We need the lid that closes the electronics end of a small robot joint and cools its power transistors. Measure from the seam with the housing; "behind" is away from the motor. Angles run anticlockwise from +x, seen from the motor.

The housing rim is 45.1 mm outside and 42 mm inside. Three M2 tapped posts end 1.1 mm inside the seam, at radius 18.8 mm and 32°, 170° and 285°. Six transistors, 3.3 mm square, have their faces 1.7 mm behind the seam. They stand at x = −5, 0 and 5 mm, in rows at y = 8.8 and 16.2 mm. A 14 × 11 mm heat pad, 1.5 mm thick, goes on them and should be squeezed by 0.4 mm. Four board screw heads, 3.8 mm across, reach 2.7 mm behind the seam at radius 17.7 mm and 52°, 135°, 235° and 325°. The board itself is 41 mm across and reaches 0.7 mm behind the seam. At each of the three posts it has a notch 5.4 mm wide, open to its edge and rounded about the screw.

Stay within 6 mm behind the seam. The joint gets dropped in parcels and handled by pupils. 20,000 a year.

The transistors need metal close behind them, so this is an aluminium cup rather than a plastic lid. It is die-cast in A380, drilled in a jig and painted.

The floor is 1.3 mm thick and lies 3.2 mm behind the seam, 0.5 mm clear of the board screws. Under the transistors a pedestal of 14.6 × 11.6 mm rises 0.4 mm. That leaves 1.1 mm for the 1.5 mm pad, which is the squeeze asked for.

Three lugs stand 1.1 mm past the seam and meet the housing's posts. Their outer faces run 0.15 mm inside the 42 mm bore, so they centre the cover before any screw goes in. The M2 screws pass through the lugs with their heads countersunk in the rear face, where nothing catches. The uneven screw angles let the cover go on one way only, with the pedestal under its transistors.

The model, in build123d:

```python
"""Rear cover. Heights count from its rear face toward the motor, so the seam lies at z = 4.5."""

import math
from build123d import *

COVER_Z = 4.5               # seam between housing and rear cover
REAR_D = 45.1               # the housing's draft narrows it toward the cover
EDGE = 0.2                  # broken edges
LEAD_IN = 0.3               # chamfer on the lugs' outer edges
SINK_D = 4.9
CLEARANCE = {2: 2.2, 2.5: 2.7}
SPIGOT_D = 42
CORE_DRAFT = 2
CAST_R = 0.8
POST_W = 4.6
COVER_FLOOR, LUG_TOP, LUG_PLAY = 1.3, 5.6, 0.15
COVER_SCREW_R = 18.8
COVER_SCREW_AT = (32, 170, 285)
PHASE_Y = 12.5
PAD_L = 14
PAD_W = 11
PAD_Z = 1.7


def polar(radius, angle):
    return radius * math.cos(math.radians(angle)), radius * math.sin(math.radians(angle))


def lean(height, angle=CORE_DRAFT):
    return height * math.tan(math.radians(angle))


def level(z):
    return Plane.XY.offset(z)


def half_section(*corners):
    """Half a round piece, from corners (r, z) or (r, z, fillet)."""
    with BuildSketch(Plane.XZ) as half:
        Polygon(*[c[:2] for c in corners], align=None)
        for r, z, radius in (c for c in corners if len(c) == 3):
            fillet(half.vertices().sort_by_distance((r, z, 0))[0], radius)
    return half.sketch


def wall_post(radius, angle, z, width=POST_W):
    """The outline of a screw post that runs out into the wall."""
    with BuildSketch(level(z)) as outline:
        SlotCenterPoint(polar(radius + width, angle), polar(radius, angle), width)
    return outline.sketch


def cover_casting():
    """As it leaves the die: a shallow cup with three pilot lugs and a pedestal under the transistors."""
    r, pilot = REAR_D / 2, SPIGOT_D / 2 - LUG_PLAY
    with BuildPart() as casting:
        revolve(half_section((0, 0), (r - lean(COVER_Z, 1), 0, 0.4), (r, COVER_Z - EDGE), (r - EDGE, COVER_Z), (SPIGOT_D / 2, COVER_Z),
                             (SPIGOT_D / 2 - lean(COVER_Z - COVER_FLOOR, 3), COVER_FLOOR, CAST_R), (0, COVER_FLOOR)))
        with BuildPart(mode=Mode.PRIVATE) as lugs:
            for angle in COVER_SCREW_AT:
                extrude(wall_post(COVER_SCREW_R, angle, 1), LUG_TOP - 1, taper=CORE_DRAFT)
            revolve(half_section((0, 0), (r - 0.8, 0), (r - 0.8, COVER_Z), (pilot, COVER_Z), (pilot - 0.03, LUG_TOP - LEAD_IN), (pilot - LEAD_IN, LUG_TOP), (0, LUG_TOP)), mode=Mode.INTERSECT)
        add(lugs.part)
        with BuildSketch(level(COVER_FLOOR)):
            with Locations((0, PHASE_Y)):
                RectangleRounded(PAD_L + 0.6, PAD_W + 0.6, 1.3)
        extrude(amount=PAD_Z - COVER_FLOOR, taper=15)
    return casting.part


with BuildPart() as cover:
    add(cover_casting())
    with Locations(*[Pos(*polar(COVER_SCREW_R, a)) * Rot(180, 0, 0) for a in COVER_SCREW_AT]):
        CounterSinkHole(CLEARANCE[2] / 2, SINK_D / 2, LUG_TOP, 90)

result = cover.part
```
